The front bearing of a servo motor must not move along its seat, because it holds the whole rotor in place.

- Bearing 25 x 52 x 15. Its outer ring stands 0.3 proud of the hub that it sits in.
- The hub has a recess 72.4 across and 1.5 deep round the bearing, with four M4 threads on a 63 circle, 8.5 deep, a quarter turn apart.
- Thrust of 490 N pushes the bearing out of its seat, toward the part.
- A shaft collar 31 across and the bearing's inner ring turn inside it.
- The rotor's end face turns 15 behind the bearing; screw heads must fit in between.
- Clean, dry air inside the motor, at about 80 °C.
- 3,000 a year.

490 N over four screws is only 123 N each, so stiffness matters more than strength. The part is a flat ring of S235, 5 thick, laser-cut, with its holes drilled.

- It rests on the bearing's outer ring and bridges the 0.3 gap to the hub, so the screws' pull goes into the bearing and not into the hub's face.
- The bore of 44 laps the outer ring by 4 all round and clears the 31 collar by 6.5.
- The outside is 72, with 0.2 of play a side in the recess.
- The 4.5 holes let the ring find its place there.
- M4 cap heads 4 high on the 5 mm ring leave 6 to the rotor.

CAD program (CadQuery, mm):

```python
"""Bearing retainer."""

import cadquery as cq

RETAINER_D, RETAINER_PCD, RETAINER_ID, RETAINER_T = 72, 63, 44, 5
RETAINER_HOLE = 4.5

result = (
    cq.Workplane("XY")
    .circle(RETAINER_D / 2)
    .circle(RETAINER_ID / 2)
    .polarArray(RETAINER_PCD / 2, 0, 360, 4)
    .circle(RETAINER_HOLE / 2)
    .extrude(RETAINER_T)
)
```
